- Holds the free cable end of a padlock; let go by a button or by an inspector's key.
- Datum: centre of a fixed pivot pin Ø2.4; x right, z up, mm. It works in a slot 1.7 wide.
- Cable tip, upright at x 0.45: head Ø3.7 with its shoulder at z 6.4, neck Ø2.2 up to z 7.6. Pushed home it sits 0.5 lower than when pulled tight. Its pointed end arrives from above and must push the latch aside.
- Pull: 150 N upward.
- Socket's floor: blocks z above 3.3 from x −1.5 to 3.5.
- Button: face at x 7.5, z 4.5 to 8.4, moving 2.0 left; the first 0.5 must do nothing.
- Key's crank pin: Ø3 at x 0.45, z −7.0 to −4.6, moving 1.1 right.
- Spring: Ø3 outside, Ø2.3 inside, along x at z −2.6, 4 N to the left from x 4.
- A 1 m drop must not open it. 300,000 a year.

Everything that acts on the latch lies in one plane, so it can be a flat blank. I take 1.5 mm C45 strip, punch the hole, blank the outline, harden it to 45 HRC and nickel plate it. The pull puts about 500 MPa into the hook's shank, well above yield for soft C45, so the latch must not go in unhardened.

The hook comes up left of the socket and reaches 0.75 mm over the shoulder. Its catching face is at z 6.9, which leaves the 0.5 mm it needs to snap in. The contact lies left of the pivot, so pulling closes the hook. A 45° slope on top lets the tip push it aside.

An arm on the right passes the socket and ends at x 6.8, 0.7 mm from the button. Below, a toe stands beside the crank pin, and a small spigot centres the spring.

The leg at lower left is a counterweight. It brings the centre of mass within about 1 mm of the pivot, so a knock has little lever.

CAD program (OpenSCAD, mm):

```openscad
// Latch. Flat, with its origin on the pivot; drawn in x and y, where y is the brief's z. The button pushes its arm, the key's crank its toe, and the spring on the spigot shuts it.

$fn = 96;

PLAY = 0.1;  // a side, on what slides or turns; the pivot's hole has half of it
FIT = 2 * PLAY;
CAST_R = 0.5;
SPARE = 0.3;  // margin where the tolerances of several pieces add up
WIDTH = 31;
WALL = 1.1;
END_SPAN = 18.5;
END_D = 3.7;
SHOULDER_Z = 35.4;
NECK_D = 2.2;
BARB_L = 0.6;
CONE_L = 1.4;
TIP_X = (WIDTH - END_SPAN) / 2;
CATCH_Z = SHOULDER_Z + SPARE + FIT;  // with the tip pushed home, the latch has room to snap in above it
TIP_FOOT = SHOULDER_Z - BARB_L - CONE_L;
CRANK_Z = 22;
CRANK_D = 3;
CRANK_H = 2.4;
LATCH_T = 1.5;
LATCH_R = 0.7;
HUB_R = 3.1;
PIVOT_D = 2.4;
PIVOT_X = 5.8;  // on the side of the catch where a pull draws the hook shut
PIVOT_Z = TIP_FOOT - WALL - FIT - HUB_R;
POINT_X = TIP_X - NECK_D / 2 - PIVOT_X;
POINT_Z = CATCH_Z - PIVOT_Z;
POINT_H = 0.4;
POINT_R = 0.1;
THROAT_X = TIP_X - END_D / 2 - SPARE - PIVOT_X;
THROAT_R = 0.2;
LEAD_IN = 0.9;
SHANK_X = -3;
WEIGHT_X = -4.2;
WEIGHT_Z = -6;
WEIGHT_W = 1.7;
TOE_X = TIP_X + CRANK_D / 2 + PLAY - PIVOT_X;
TOE_Z = -6.7;
FORK_Z = CRANK_Z + CRANK_H + SPARE + FIT - PIVOT_Z;
SEAT_X = 4;
SEAT_Z = -2.6;
SPIGOT_W = 1.4;
SPIGOT_L = 1.2;
ARM_X = 6.8;
ARM_Z = 7.6;
ARM_W = 1.6;
ARM_LEAN = 1.1;
ELBOW_X = 4.3;
ELBOW_Z = 1.9;

// A flat outline; the third number rounds that corner.
module contour(corners) {
    n = len(corners);
    points = [for (c = corners) [c[0], c[1]]];
    polygon([
        for (i = [0 : n - 1])
            let (
                r = corners[i][2],
                before = points[i] - points[(i + n - 1) % n],
                after = points[(i + 1) % n] - points[i],
                along = before / norm(before),
                turn = atan2(cross(before, after), before * after),
                side = sign(turn),
                centre = points[i] - along * r * tan(abs(turn) / 2) + side * r * [-along[1], along[0]],
                start = atan2(along[1], along[0]) - 90 * side,
                steps = ceil($fn * abs(turn) / 360)
            )
            for (k = [0 : steps])
                let (a = start + turn * k / steps)
                centre + r * [cos(a), sin(a)]
    ]);
}

crest = POINT_Z + POINT_H + LEAD_IN;
upper = SEAT_Z + SPIGOT_W / 2;
lower = SEAT_Z - SPIGOT_W / 2;
end = SEAT_X + SPIGOT_L;

hook = [
    [THROAT_X, HUB_R, CAST_R],
    [THROAT_X, POINT_Z, THROAT_R],
    [POINT_X, POINT_Z, POINT_R],
    [POINT_X, POINT_Z + POINT_H, THROAT_R],
    [POINT_X - LEAD_IN, crest, CAST_R],
    [SHANK_X, crest, LATCH_R]
];
counterweight = [
    [WEIGHT_X, WEIGHT_Z, LATCH_R],
    [WEIGHT_X + WEIGHT_W, WEIGHT_Z, LATCH_R],
    [WEIGHT_X + WEIGHT_W, FORK_Z, CAST_R]
];
toe = [
    [TOE_X + SPARE, FORK_Z, CAST_R],
    [TOE_X, TOE_Z + 1, LATCH_R],
    [TOE_X, TOE_Z, LATCH_R],
    [SEAT_X, TOE_Z, LATCH_R]
];
spigot = [
    [SEAT_X, lower, THROAT_R],
    [end, lower, CAST_R],
    [end, upper, CAST_R],
    [SEAT_X, upper, THROAT_R]
];
arm = [
    [SEAT_X, upper + 1, LATCH_R],
    [ARM_X - ARM_LEAN, ELBOW_Z - 1, LATCH_R],
    [ARM_X, ARM_Z - 1, LATCH_R],
    [ARM_X, ARM_Z, LATCH_R],
    [ARM_X - ARM_W, ARM_Z, CAST_R],
    [ELBOW_X, ELBOW_Z, CAST_R],
    [CAST_R, HUB_R, LATCH_R]
];

module latch() {
    linear_extrude(height = LATCH_T, center = true)
        difference() {
            contour(concat(hook, counterweight, toe, spigot, arm));
            circle(d = PIVOT_D + PLAY);
        }
}

latch();
```
